A bright nose cone finishes each propeller of a toy quadcopter and has to come off by hand, so that the nut under it can be reached. Measured from the top of the 14 mm hub, a raised seat 10.4 mm across is 0.5 mm high, and on it stands an M3 lock nut, 5.5 mm across flats, that ends at 4.5 mm. The shaft's M3 thread continues 5 mm beyond the nut. The cone turns at up to 4,400 rpm in either direction, may not press on the hub, and may stand up to 20 mm above it. Demand is 200,000 a year.

It needs a metallic look at little mass, and ABS takes chrome plating well. The blank is moulded as a dome, 13.5 mm across and 13.7 mm high, parted at its rim. Then its boss is drilled and tapped M3. The inside is masked during plating, so that chrome doesn't build up in the thread.

The boss is 5.4 mm across at its mouth and jams on the top of the nut, which locks the spinner in either direction of turning. On a nut 4 mm high the rim is then still 0.8 mm clear of the hub, so hand force doesn't load the propeller. The gap is that wide because low M3 lock nuts may be only 3.4 mm high: on such a nut the rim of a dome 14.2 mm high would meet the hub 0.3 mm before the boss could jam. The 13.7 mm dome leaves 0.2 mm of air there. The thread is 5.8 mm deep for the 5 mm of shaft, or 5.6 mm above the lowest nut, so the shaft can't bottom first. Inside, the dome opens to 10.8 mm near the rim to pass the nut's raised seat.

The model, in CadQuery:

```python
"""Spinner. Its rim lies on z = 0, which is 0.8 mm above the top of the hub if the nut is 4 mm high."""

import math
import cadquery as cq

SPINNER_D, SPINNER_H, SPINNER_GAP = 13.5, 13.7, 0.8  # a nut 3.4 mm high takes 0.6 of the gap
THREAD_D = 3
TAP_DRILL = 2.5
NUT_H = 4
NUT_SEAT_D = 10.4
NUT_SEAT_H = 0.5
SPINNER_BOSS_D = 5.4
SPINNER_TAP = 5.8
SPINNER_DRILL = 7
SPINNER_BOSS_Z = NUT_SEAT_H + NUT_H - SPINNER_GAP


def tan(degrees):
    return math.tan(math.radians(degrees))


def turned(profile):
    return profile.close().revolve(360, (0, 0), (0, 1))


def spinner_blank():
    """A dome with a boss inside."""
    r, bore, boss = SPINNER_D / 2, NUT_SEAT_D / 2 + 0.2, SPINNER_BOSS_D / 2
    return turned(
        cq.Workplane("XZ")
        .moveTo(r, 0)
        .spline([(5.9, 5.7), (3.6, 11.5), (0, SPINNER_H)], tangents=[(-0.03, 1), (-1, 0)], includeCurrent=True)
        .lineTo(0, SPINNER_BOSS_Z)
        .lineTo(boss, SPINNER_BOSS_Z)
        .lineTo(boss + 0.1, 8.1)
        .lineTo(3.9, 8.1)
        .threePointArc((4.85, 5.1), (bore, 1.5))
        .lineTo(bore + 0.05, 0.3)
        .lineTo(bore + 0.3, 0)
    )


# screwed by hand onto the shaft's M3 thread until its boss jams on the lock nut; its rim stays clear of the hub, even if the nut is only 3.4 mm high
tapped, drilled = SPINNER_BOSS_Z + SPINNER_TAP, SPINNER_BOSS_Z + SPINNER_DRILL
thread = turned(
    cq.Workplane("XZ").polyline(
        [
            (0, 0),
            (THREAD_D / 2, 0),
            (THREAD_D / 2, tapped),
            (TAP_DRILL / 2, tapped),
            (TAP_DRILL / 2, drilled),
            (0, drilled + TAP_DRILL / 2 / tan(59)),
        ]
    )
)

result = spinner_blank().cut(thread)
```
